We need the core of the steering head on a three-wheeled trailer frame. It joins two frame beams to the housing in which the front fork turns.

Take the vertical steering axis as datum. Two square plates, 76.2 mm a side, lie across the axis with 66.7 mm between their inner faces. A steering sleeve 57.15 mm in diameter passes through both. The beams arrive from behind in a V. Their cut ends stand upright, 38.1 mm to each side of the axis, each 63 mm long and 76.2 mm high.

The fork brings 5 kN upward and a bending moment of 1.1 kN·m when the wheel meets a sill. The surrounding frame is welded steel and is dipped in molten zinc when complete. It then lives outdoors among wash water. Forty a year.

The part has to fill the space between two plates, give each beam a flat face and leave room for the sleeve. A short length of square tube does all three.

I take 76.2 mm S235 tube with a 4 mm wall, sawn square to 66.7 mm. Its sides fall on the beams' end planes and its outline matches the plates. Inside it measures 68.2 mm, so the sleeve passes with 5.5 mm to spare on each side and the plates alone locate it.

As a beam the section, with its rounded corners, has a modulus of 25,400 mm³, so 1.1 kN·m gives 43 MPa.

Once welded, the tube is a closed chamber, which could burst in the zinc bath. One 10.5 mm vent goes in the rear wall, between the beams, 12 mm from the lower end, and a second one of 10.5 mm in the front wall, 12 mm from the upper end. Their edges stay 6.75 mm from the ends, clear of the plates' welds. A single vent at mid-height is not enough: with the frame level, the chamber keeps air above it and 28 mm of pickling acid, and later of zinc, below it. Hung nose up, the chamber vents through the front hole and drains through the rear one. With the frame level, 7 mm still stays below the lower vent: the galvaniser must hang the frame nose up, and in use that much wash water can stand on the zinc.

The part in CadQuery (millimetres):

```python
"""Neck nose. The tube lies along x, which points up the steering axis, with its lower end at x = 0; -z points to the rear."""

"""A member along x. ports: (x, d, side) holes in one wall."""

import cadquery as cq

PLATE = 4.76
S76 = 76.2
VENT = 10.5  # galvanising vents

wall = 4
r = 1.5 * wall
length = S76 - 2 * PLATE
ports = [(12, VENT, -1), (length - 12, VENT, 1)]  # hung nose up, the chamber drains low at the rear and vents high at the front

inner = (
    cq.Workplane("YZ")
    .rect(S76 - 2 * wall, S76 - 2 * wall)
    .extrude(length)
    .edges("|X")
    .fillet(r - wall)
)
part = (
    cq.Workplane("YZ")
    .rect(S76, S76)
    .extrude(length)
    .edges("|X")
    .fillet(r)
    .cut(inner)
)

for x, d, side in ports:
    port = (
        cq.Workplane("XY", origin=(x, 0, side * S76 / 2))
        .circle(d / 2)
        .extrude(-side * (wall + 0.5))
    )
    part = part.cut(port)

result = part
```
